Under the foot of a robot, a steel plate 186 mm across and 2 thick closes the motor space; this part seals it against coolant that stands on the machine bed, to IP67. The plate lies in a round recess of 187 mm, whose land reaches inward to 170 mm. Four M4 screws on a 175 mm circle, the first at 18°, pass through steel rings 6 mm across and 1 mm high, which set the final gap, and round each thread the land widens to a boss 13 mm across. The plate is rarely opened, but must then seal again. 4,000 a year.

The gap is fixed at 1 mm by the steel rings, so the seal must be thicker than that when free and soft enough for four screws, 124 mm apart, to close it. Closed-cell nitrile foam of 1.5 mm does this: it is squeezed by a third, takes up the plate's waviness, resists oil and recovers when opened.

The ring is 186 outside, like the plate, and 8 wide, so it covers the land down to its inner edge at 170. The screws lie only 5.5 inside the outer edge. The hole of 6 for the steel ring leaves 2.5 mm outside but would break through the inner edge, so an eye of 12.4 across is added round each hole. It widens the foam inward and rests on the 13 mm boss.

A steel-rule die cuts outline and holes in one stroke, and costs little enough for 4,000 a year.

CAD program (build123d, mm):

```python
"""Bottom gasket."""

from itertools import count
from math import acos, atan2, cos, hypot, pi, radians, sin
from typing import NamedTuple
from build123d import *

GASKET_FREE = 1.5
GASKET_RING = {3: (3.2, 4.5), 4: (4.2, 6)}  # each cover screw clamps through a steel ring in the gasket, which sets the squeeze


class Bolts(NamedTuple):
    count: int
    size: int
    circle: float
    turn: float = 0.5  # the first one stands at this share of a division

    def spots(self):
        return [polar(self.circle / 2, 360 * (k + self.turn) / self.count) for k in range(self.count)]


def polar(r, angle):
    return r * cos(radians(angle)), r * sin(radians(angle))


BOTTOM_D = 186
BOTTOM_BOLTS = Bolts(4, 4, 175, 0.2)


def corners(circles, inset=0.0, least=1.0):
    """Start, middle and end of each arc of an outline that is drawn inset further in."""
    normals = []
    for (u0, v0, r0), (u1, v1, r1) in zip(circles, circles[1:] + circles[:1]):
        normals.append(atan2(v1 - v0, u1 - u0) - acos((r0 - r1) / hypot(u1 - u0, v1 - v0)))
    arcs = []
    for (u, v, r), a, b in zip(circles, normals[-1:] + normals, normals):
        sweep_angle = (b - a) % (2 * pi) if r > 0 else -((a - b) % (2 * pi))
        radius = max(r - inset, min(least, r)) if r > 0 else min(r - inset, max(-least, r))
        middle = a + sweep_angle / 2
        shift = (r - inset - radius) / cos(sweep_angle / 2) if radius != r - inset else 0
        u, v = u + shift * cos(middle), v + shift * sin(middle)
        arcs.append([(u + radius * cos(t), v + radius * sin(t)) for t in (a, middle, a + sweep_angle)])
    return arcs


def outline(circles, plane=Plane.XY, inset=0.0, least=1.0):
    if len(circles) == 1:
        u, v, r = circles[0]
        return plane * Wire.make_circle(r - inset, Plane((u, v, 0)))
    arcs, edges = corners(circles, inset, least), []
    for arc, following in zip(arcs, arcs[1:] + arcs[:1]):
        edges += [Edge.make_three_point_arc(*arc), Edge.make_line(arc[2], following[0])]
    return plane * Wire(edges)


circles = [(0, 0, BOTTOM_D / 2)]
screws = BOTTOM_BOLTS.spots()
size = 4
window = None
inset = 0.0
width = 8
free = GASKET_FREE

with BuildPart() as sheet:
    with BuildSketch():
        add(Face(outline(circles, inset=inset, least=4)))
        with BuildSketch(mode=Mode.SUBTRACT):
            add(Face(outline(window) if window else outline(circles, inset=inset + width, least=3)))
            with Locations(*screws):
                Circle(GASKET_RING[size][1] / 2 + 3.2, mode=Mode.SUBTRACT)
        with Locations(*screws):
            Circle(GASKET_RING[size][1] / 2, mode=Mode.SUBTRACT)
    extrude(amount=free)

result = sheet.part
```
